A shuttle carriage runs between two rubber buffers, which stop it if its control fails. Design the piece that meets the buffer at the downstream end. Dimensions are in mm from the middle of the carriage's top, x towards that buffer, z up.

- **Carriage:** steel, with a flat end face at x 36 that reaches down to z −8.8 in the middle. M4 threads, 8.8 deep, at x 26, y ±20.
- **Buffer:** 8 in diameter, centred on y 0, z −9. First touch must come with the striking face at x 48, which sets the travel.
- **Room:** an air slide stands on the carriage up to x 16.5. The motor's coils pass below at z −14.

The worst blow is 2.0 kg at 1 m/s, or 1.0 J. Into a buffer of about 140 N/mm that gives some 520 N. Dry room, 120 pieces a year.

The 520 N should go into the carriage's end face and not through two M4 screws. So a solid leg, 12 mm long, hangs in front of that face and bears on it. Over 22 × 8.8 mm that averages 520 / 194 = 2.7 MPa, which aluminium 6061-T6 takes easily. The buffer's axis is only 0.2 mm below the carriage's lower edge, so the blow hardly tips the leg.

The leg narrows to 16 mm at its nose, twice the buffer. It ends at z −12, which covers 7 of the buffer's 8 mm and stays 2 mm above the coils.

A 3.5 mm plate on top holds the leg in place. It is 50 mm wide to take in the threads 40 mm apart, and starts at x 18, 1.5 mm clear of the air slide. Radii of 5.5 mm lead from plate to nose. Plate and leg are milled in one piece from flat bar, then tumbled and anodised.

The model, in OpenSCAD:

```openscad
// Right striker.

$fn = 96;
eps = 0.01;

M4_CLEARANCE = 4.5;
BROKEN_EDGE = 0.4;

CARRIAGE_L = 72;
CARRIAGE_W = 94;
DECK_X = 26;  // two M4
DECK_Y = 20;
STRIKER_T = 3.5;  // the plate; the leg bears on the carriage's end face
STRIKER_DROP = 12;
STRIKER_X = 48;
STRIKER_TOE = CARRIAGE_L / 2 - 0.5;
STRIKER_W = 50;
NOSE_W = 16;
STRIKER_BACK = 18;
CORNER = 1;
NOSE_R = 5.5;

// A whole outline from its front half.
function mirrored(half) = concat(
    half,
    [for (i = [len(half) - 1 : -1 : 0]) [half[i].x, -half[i].y]]
);

// The plan, with all its sides moved in by inset.
function right_striker_plan(inset = 0) =
    let (
        c = CORNER - (2 - sqrt(2)) * inset,
        back = STRIKER_BACK + inset,
        toe = STRIKER_TOE - inset,
        tip = STRIKER_X - inset,
        side = -STRIKER_W / 2 + inset,
        nose = -NOSE_W / 2 + inset,
        steps = $fn / 4
    )
    mirrored(concat(
        [[back, side + c], [back + c, side], [toe - c, side], [toe, side + c]],
        [for (i = [0 : steps])
            let (a = 180 - 90 * i / steps)
            [STRIKER_TOE + NOSE_R + (NOSE_R + inset) * cos(a),
             -NOSE_W / 2 - NOSE_R + (NOSE_R + inset) * sin(a)]],
        [[tip - c, nose], [tip, nose + c]]
    ));

// The full-height striker, with its top edges broken.
module striker_blank() {
    plan = right_striker_plan();
    top = right_striker_plan(BROKEN_EDGE);
    n = len(plan);
    polyhedron(
        points = concat(
            [for (p = plan) [p.x, p.y, -STRIKER_DROP]],
            [for (p = plan) [p.x, p.y, STRIKER_T - BROKEN_EDGE]],
            [for (p = top) [p.x, p.y, STRIKER_T]]
        ),
        faces = concat(
            [[for (i = [0 : n - 1]) i]],
            [for (k = [0, n], i = [0 : n - 1])
                let (j = (i + 1) % n)
                [k + i, k + n + i, k + n + j, k + j]],
            [[for (i = [n - 1 : -1 : 0]) 2 * n + i]]
        )
    );
}

difference() {
    striker_blank();

    translate([-CARRIAGE_L / 2, -CARRIAGE_W / 2, -STRIKER_DROP - eps])
        cube([CARRIAGE_L, CARRIAGE_W, STRIKER_DROP + eps]);

    for (s = [-1, 1])
        translate([DECK_X, s * DECK_Y, -eps])
            cylinder(d = M4_CLEARANCE, h = STRIKER_T + 2 * eps);
}
```
